The driven thumb of a prosthetic hand swings on a fixed, hardened axle of 5.96 mm. Its toothed sector, 5 mm thick, has an 8 mm hole there and needs a bearing.

Take the sector's outer face as datum. A fixed side plate lies 5.9 mm outside it, and the sector must not wander toward that plate by more than about 0.1 mm, or it leaves its pinion. Inward, the bearing may not stand out of the sector's other face, 5 mm in.

The load is at most 1,200 N across the axle, with link, tooth and pad forces added as if in line. The thumb swings 55° at up to 90°/s, for 250,000 grips, with grease at assembly only. Yearly need: 800.

Slow swings under a high load, with little grease, suit a plain bush in phosphor bronze. A needle bearing would not fit an 8 mm hole over a 6 mm axle. The bush is turned and reamed from bar.

One piece does both jobs. The shank is 5 mm long and fills the sector. The flange, 10 mm across, is 5.8 mm thick and so fills the space to the side plate but for 0.1 mm of play; no separate spacer is needed.

The shank is 8.04 mm in an 8 mm hole. Pressing it in closes the bore by about 0.03 mm, so the bore is reamed to 6.03 mm beforehand and ends near 6.00, with 0.04 mm of running play. Inside the flange it stays at 6.03.

If the shank alone bears, 1,200 N over 6 × 4.8 mm is 42 MPa, acceptable for bronze at under 5 mm/s. A 0.3 mm chamfer leads the shank into its hole.

The model, in build123d:

```python
"""Sector bush."""

import math
from build123d import *

BUSH_PRESS, BUSH_OVER = 0.04, 0.03  # a bush is reamed oversize by as much as pressing it in closes its bore
END_PLAY = 0.1
LEAD_IN = 0.3
MID_Y = -6
PLATE_GAP = 28
FAR_Y = MID_Y + PLATE_GAP / 2
BLADE_T = 6
BLADE_Y = MID_Y + BLADE_T / 2  # the thumb stands midway between the fingers
SECTOR_T = 5
SECTOR_Y = BLADE_Y + END_PLAY + SECTOR_T
AXLE_D = 6
BUSH_D = 8
BUSH_FLANGE_D = 10


def polar(radius, degrees, centre=(0, 0)):
    return (centre[0] + radius * math.cos(math.radians(degrees)), centre[1] + radius * math.sin(math.radians(degrees)))


def bearing_of(point, origin):
    return math.degrees(math.atan2(point[1] - origin[1], point[0] - origin[0]))


def chamfered(profile):
    """The points of a turned profile whose corners are (radius, z), or (radius, z, chamfer)."""
    points = []
    for before, corner, after in zip(profile[-1:] + profile, profile, profile[1:] + profile[:1]):
        points += [polar(corner[2], bearing_of(p, corner), corner) for p in (before, after)] if len(corner) > 2 and corner[2] else [corner[:2]]
    return points


def turned(profile):
    with BuildPart() as part:
        with BuildSketch(Plane.XZ):
            Polygon(*chamfered(profile), align=None)
        revolve(axis=Axis.Z)
    return part.part


def bush_profile(bore, shank, flange, flange_d=BUSH_FLANGE_D):
    """A flanged bush: the flange lies below z = 0, the shank above it."""
    inner, r = (bore + BUSH_OVER) / 2, (BUSH_D + BUSH_PRESS) / 2
    return [(inner, -flange, 0.2), (flange_d / 2, -flange, 0.2), (flange_d / 2, 0), (r, 0), (r, shank, LEAD_IN), (inner, shank, 0.2)]


SECTOR_BUSH = bush_profile(AXLE_D, SECTOR_T, FAR_Y - SECTOR_Y - END_PLAY)

with BuildPart() as part:
    add(turned(SECTOR_BUSH))

result = part.part
```
